- Cushions the end stop of a wafer robot's turning column. Two per robot, 600 a year.
- It lies in a curved pocket about the column's axis, from 31.2 to 39 mm in radius and 16 mm high above the floor.
- One end touches the column's lug, whose flat flank lies 4.5 mm beside the lug's radial centre plane. The other touches the pocket's flat end, at 90° to that plane. Corners at both ends are rounded 4.2 mm. At rest there may be no play.
- In an overrun the lug turns towards the pocket's end. The hit carries 2.75 J and the motor may push on with 34 N m. All must stop within 26°, at about 180 N m per radian.
- It must also fit mirrored, on the lug's far side.
- Clean-room air, 15 to 35 °C.

At 180 N m per radian, 26° (0.45 rad) takes up ½ x 180 x 0.45² = 18 J. The hit and the motor bring 2.75 + 34 x 0.45 = 18 J, so it just suffices.

At 35 mm radius this means 147 N/mm and 16 mm of squeeze. That needs length, so the bumper fills the whole arc: 50.7 mm long, 7 wide and 12 high, shortened by 31%. The modulus must be about 147 x 50.7 / 84 = 89 MPa. I choose urethane of 60 Shore D; its stiffness is to be tested.

Urethane keeps its volume. At full squeeze its section grows from 84 to 122 mm², and the pocket offers 7.8 x 16 = 125. A fatter bumper would jam.

The ends are round, 3.5 mm in radius, to suit the pocket's corners. The arc is 0.2 to 0.3 mm too long for its place, which removes play. A flat, symmetrical shape can be cut by water jet from 12 mm sheet and serves both sides. A laser would char the urethane and give off poisonous fumes.

The part in OpenSCAD (millimetres):

```openscad
// Theta bumper. Squeezed along its length; the pocket guides it and leaves it room to swell by half.
// Drawn about the column's axis, upward from the pocket's floor; its middle lies on x, 48.75 degrees from the lug's centre plane.

$fn = 96;

THETA_BUMPER_R = 35;
THETA_BUMPER_W = 7;
THETA_BUMPER_H = 12;
THETA_BUMPER_ENDS = [13, 84.5];  // centres of the round ends, in degrees from the lug's centre plane; squeezed 0.3 between the lug and the pocket's end

half = (THETA_BUMPER_ENDS[1] - THETA_BUMPER_ENDS[0]) / 2;

function polar(r, angle, about = [0, 0]) = about + r * [cos(angle), sin(angle)];

// Arc of radius r and width w from -half to half degrees, with round ends
module slot_arc(r, w, half) {
    steps = $fn / 2;
    polygon([
        // outer side
        for (i = [0 : steps]) polar(r + w / 2, half * (2 * i / steps - 1)),
        // round end at half
        for (i = [1 : steps - 1]) polar(w / 2, half + 180 * i / steps, polar(r, half)),
        // inner side
        for (i = [0 : steps]) polar(r - w / 2, half * (1 - 2 * i / steps)),
        // round end at -half
        for (i = [1 : steps - 1]) polar(w / 2, 180 - half + 180 * i / steps, polar(r, -half))
    ]);
}

module bumper() {
    linear_extrude(height = THETA_BUMPER_H)
        slot_arc(THETA_BUMPER_R, THETA_BUMPER_W, half);
}

bumper();
```
